- Keeps an idling wheel in place on its bearing when the robot scrapes along a wall.
- Datum: the bearing's outboard face, flush with the front of the wheel's aluminium hub.
- Bearing: 30 × 42 × 10, steel; its outer ring covers 36.2 to 42 mm. It is pressed into the hub with 0.01 mm of interference. Its inner ring rests against a fixed shoulder inboard.
- Hub front: 54 mm across, six M2.5 threads on a 47.5 mm circle. It sits in a 54.1 mm bore of the wheel.
- A washer of 34 mm diameter stands 2.8 mm out at the centre and does not turn with the wheel.
- Limit outward: 3.5 mm.
- Load: 1.23 kN pushing the wheel inward.
- -20 to +50 °C, mud.
- 240 a year.

The press fit cannot hold the wheel in summer. Aluminium grows about 11 millionths per kelvin more than steel, so 0.01 mm on 42 mm is gone after 22 K, at about 42 °C. The ring must therefore bear on the bearing itself.

Its 36 mm bore covers the whole face of the outer ring and clears the still washer by 1 mm all round. The outside matches the hub's 54 mm. An inward push of 1.23 kN goes from ring to bearing to shoulder, and loads each of the six screws with about 205 N.

At 3 mm the ring stays within the outward limit. The M2.5 heads are sunk flush and leave about 1.4 mm of metal beneath. A flat ring of standard thickness is quickest cut by laser from 5052 sheet, then drilled and countersunk in a jig.

The model, in FreeCAD:

```python
"""Hub ring. Covers the wheel's bearing and bears on its outer ring, so that a push from the side cannot move the wheel onto the flipper plate."""

import math
import FreeCAD as App
import Part
from FreeCAD import Vector

WHEEL_BEARING = (30, 42, 10)
WHEEL_BEARING_Y = 237
CAP_D = 54
CAP_Y = 250
HUB_RING_BORE, HUB_RING_PCD = 36, 47.5
HUB_RING_T = CAP_Y - WHEEL_BEARING_Y - WHEEL_BEARING[2]  # it reaches down to the bearing
CLEARANCE = {2.5: 2.9, 3: 3.4, 4: 4.5, 5: 5.5, 6: 6.6, 8: 9}
FLAT_HEAD = 2.24  # ISO 10642: head diameter over thread diameter
DOWN = Vector(0, 0, -1)


def polar(r, degrees):
    return r * math.cos(math.radians(degrees)), r * math.sin(math.radians(degrees))


def ring_of(pcd, count, z, start=0):
    return [Vector(*polar(pcd / 2, start + 360 * k / count), z) for k in range(count)]


def drill(shape, places, d, depth):
    return shape.cut([Part.makeCylinder(d / 2, depth, p, DOWN) for p in places])


def countersink(shape, places, d, depth):
    shape = drill(shape, places, CLEARANCE[d], depth)
    return shape.cut([Part.makeCone(FLAT_HEAD * d / 2, d / 2, (FLAT_HEAD - 1) * d / 2, p, DOWN) for p in places])


HUB_RING_HOLES = ring_of(HUB_RING_PCD, 6, HUB_RING_T, 15)


def washer(bore, outside, thickness):
    disc = Part.makeCylinder(outside / 2, thickness)
    return disc.cut(Part.makeCylinder(bore / 2, thickness))


ring = washer(HUB_RING_BORE, CAP_D, HUB_RING_T)
ring = countersink(ring, HUB_RING_HOLES, 2.5, HUB_RING_T)

result = ring
Part.show(result)
```
